Tyre for an indoor robot car that steers by running its two sides at different speeds, so the tyres scrub sideways in every turn.

- Finished wheel: 65 mm across, 26 wide.
- Rim: hard plastic, 26 wide. On each side is a bead seat 48.4 mm in diameter, from 9 to 11.4 mm off the wheel's middle, between a low ridge and an outer lip of 52 mm.
- Fitted and replaced by hand, without glue.
- Carries up to 3.2 N and pushes with up to 2.5 N.
- Runs on vinyl and thin carpet, climbs a 6 mm edge, and is the first thing to touch a wall.
- The nearest chassis edge is 8.5 mm inboard of the tyre's side.
- Needed: 8,000 a year.

Grip, softness against walls and the stretch over a 52 mm lip all call for rubber, so it is pressed from natural rubber. Segments round the mould form the tread, and the tyre is peeled off the core.

It is hollow, with a wall of 2.6 mm. At 3.2 N a solid tyre would hardly give, and would add mass. The beads are moulded 2.5% smaller than their seats and hold by their own tension between ridge and lip. Fitting stretches them by 52 / 47.2, about 10%, which hands can manage.

The tread is slightly crowned, 32.5 mm radius in the middle and 31.6 at the shoulders, so the edges bite less when the car turns. It has two rows of 20 teardrop blocks, a centre groove 0.9 mm deep and 30 notches on each shoulder for carpet edges. The grooves round the blocks have flat floors under the crown, so their depth runs from 0.6 mm toward the shoulders to 1.5 mm beside the centre groove, where they leave the thinnest wall, 1.15 mm.

The model, in CadQuery:

```python
"""Tyre."""

from math import asin, cos, pi, sin
import cadquery as cq

WHEEL_D, WHEEL_W = 65, 26
LIP_R = 26
BEAD_R = 24.2
BEAD_Z = (9, 11.4)
TYRE_WALL, TYRE_SHOULDER, FLANK_R, BEAD_STRETCH = 2.6, (31.6, 9.5), 28, 1.025
BLOCKS, BLOCK_Z, BLOCK_R, BLOCK_L, GROOVE_W, GROOVE_R = 20, 5.4, (2.5, 0.8), 5, 1.15, 31
NOTCHES, NOTCH_R, NOTCH = 30, 30.1, (1.5, 3.6)


def mirrored(x, y):
    return [(x, -y), (x, y)]


def teardrop(grow):
    """Outline of a tread block, blunt toward -x."""
    big, small = (r + grow for r in BLOCK_R)
    lean = pi / 2 - asin((big - small) / BLOCK_L)
    x0 = (BLOCK_R[0] - BLOCK_R[1] - BLOCK_L) / 2
    ax, ay = x0 + big * cos(lean), big * sin(lean)
    bx, by = x0 + BLOCK_L + small * cos(lean), small * sin(lean)
    return (
        cq.Workplane("YZ", origin=(GROOVE_R, 0, BLOCK_Z))
        .moveTo(ax, ay)
        .lineTo(bx, by)
        .threePointArc((x0 + BLOCK_L + small, 0), (bx, -by))
        .lineTo(ax, -ay)
        .threePointArc((x0 - big, 0), (ax, ay))
        .close()
    )


def tyre_carcass():
    r, side, (shoulder_r, shoulder_z), (bead_in, bead_out) = WHEEL_D / 2, WHEEL_W / 2, TYRE_SHOULDER, BEAD_Z
    bead_r = BEAD_R / BEAD_STRETCH
    inner_r, inner_z = shoulder_r - TYRE_WALL, shoulder_z - 0.7
    upper = [
        (FLANK_R, side),
        (LIP_R + 0.6, side - 0.2),
        (LIP_R + 0.1, bead_out + 0.3),
        (bead_r, bead_out),
        (bead_r, bead_in),
        (LIP_R - 0.6, bead_in),
        (LIP_R + 1, side - TYRE_WALL),
        (FLANK_R - 0.4, side - TYRE_WALL),
    ]
    lower = [(u, -z) for u, z in reversed(upper)]
    carcass = (
        cq.Workplane("XZ")
        .moveTo(shoulder_r, -shoulder_z)
        .threePointArc((r, 0), (shoulder_r, shoulder_z))
        .threePointArc((shoulder_r - 1.1, side - 1.1), upper[0])
        .polyline(upper[1:], includeCurrent=True)
        .threePointArc((inner_r - 0.4, side - TYRE_WALL - 0.5), (inner_r, inner_z))
        .threePointArc((r - TYRE_WALL, 0), (inner_r, -inner_z))
        .threePointArc((inner_r - 0.4, -(side - TYRE_WALL - 0.5)), lower[0])
        .polyline(lower[1:], includeCurrent=True)
        .threePointArc((shoulder_r - 1.1, -(side - 1.1)), (shoulder_r, -shoulder_z))
        .close()
        .revolve(360, (0, 0, 0), (0, 1, 0))
    )
    # centre groove
    centre_groove = (
        cq.Workplane("XZ")
        .pushPoints([(r, 0)])
        .slot2D(2 * (r - GROOVE_R - 0.6), GROOVE_W)
        .revolve(360, (0, 0, 0), (0, 1, 0))
    )
    return carcass.cut(centre_groove)


def polar_solids(body, count, start):
    """Solids of the body repeated about the wheel axis."""
    return [
        solid
        for i in range(count)
        for solid in body.rotate((0, 0, 0), (0, 0, 1), start + i * 360 / count).solids().vals()
    ]


def make_tyre():
    groove = teardrop(GROOVE_W).extrude(2).cut(teardrop(0).extrude(2))
    groove = groove.union(groove.translate((0, 0, -2 * BLOCK_Z)))
    notch = (
        cq.Workplane("YZ", origin=(NOTCH_R, 0, 0))
        .pushPoints(mirrored(0, WHEEL_W / 2 - 0.7))
        .slot2D(NOTCH[1], NOTCH[0], 90)
        .extrude(3)
    )
    tools = polar_solids(groove, BLOCKS, 4) + polar_solids(notch, NOTCHES, 1)
    return cq.Workplane(obj=tyre_carcass().val().cut(*tools))


result = make_tyre()
```
